A short chain has to turn freely on the end of a handcuff's lock case. Please design the piece that joins them.

The case is split along its length and closes round your part. Take the outer face of its end wall as zero. The wall is 2.05 mm thick with a 5.6 mm bore. Behind it is a chamber 8.3 mm in diameter, from 2.05 to 4.5 mm deep. Outside, the wall's face is about 10 mm wide and 8.6 mm high, with its upper and lower edges rounded 1 mm.

The first chain ring is 2.6 mm round wire, bent to an inside radius of 2.9 mm at its ends, and must swing freely. It's closed through your part and then plated with it.

The chain pulls with up to 300 N, straight out or sideways. Expect sweat. We need 200,000 a year.

Because the case closes round it, the swivel can be a single solid piece with a head at one end and an eye at the other. It is die cast in zinc alloy, parted in the plane of the eye so that the hole opens along the pull, and plated with the chain.

The head is 8 mm across and 2 mm thick. In a straight pull it bears on the inside of the wall. The neck is 5.3 mm, which leaves 0.3 mm of play to turn. An 8 mm collar, 1.2 mm thick, rests on the outside of the wall and takes the tilt when the chain pulls sideways.

The eye has a 3 mm section, which fits inside the ring's 2.9 mm end radius, and a 4 mm hole for the 2.6 mm wire. The sideways pull is the hard case: I estimate 211 MPa against a yield of about 220, so it needs a test.

The model, in CadQuery:

```python
"""Swivel. An eye on a spool; the head behind the case's end wall takes the chain's pull.

The origin is the eye's centre, 3.5 mm outside the wall's outer face; +Y points out of the case.
Among the Y constants, PAD_Y is that outer face.
"""

import math

import cadquery as cq

DRAFT = 2
EYE_Y, EYE_R, EYE_WIRE = 98, 3.5, 3
PAD_Y = 94.5
NECK_D, STUD_D, STUD_Y, STUD_T, STUD_CORNER = 5.3, 8, 90.3, 2, 0.4  # neck and head in the case
COLLAR_T = 1.2  # bears on the wall's outer face when the chain pulls sideways


def spool():
    """Half section through the swivel's head, neck and collar."""
    neck_r, stud_r = NECK_D / 2, STUD_D / 2
    slope = math.tan(math.radians(DRAFT))
    stud_top, collar_top = STUD_Y + STUD_T, PAD_Y + COLLAR_T
    points = [
        (0, STUD_Y),
        (stud_r, STUD_Y + stud_r * slope),
        (stud_r, stud_top - stud_r * slope),
        (neck_r, stud_top - neck_r * slope),
        (neck_r, PAD_Y + neck_r * slope),
        (stud_r, PAD_Y + stud_r * slope),
        (stud_r, collar_top - stud_r * slope),
        (0, collar_top),
        (0, STUD_Y),
    ]
    return cq.Sketch().polygon(points).vertices("not <X").fillet(STUD_CORNER)


# the eye, cut off flat inside the collar
eye = (
    cq.Workplane(obj=cq.Solid.makeTorus(EYE_R, EYE_WIRE / 2))
    .rotate((0, 0, 0), (0, 0, 1), -90)
    .intersect(
        cq.Workplane("ZX", origin=(0, PAD_Y + COLLAR_T / 4 - EYE_Y, 0))
        .rect(4 * EYE_R, 4 * EYE_R)
        .extrude(4 * EYE_R)
    )
)

swivel = (
    cq.Workplane("XY", origin=(0, -EYE_Y, 0))
    .placeSketch(spool())
    .revolve(360, (0, 0, 0), (0, 1, 0))
    .union(eye)
)

result = swivel
```
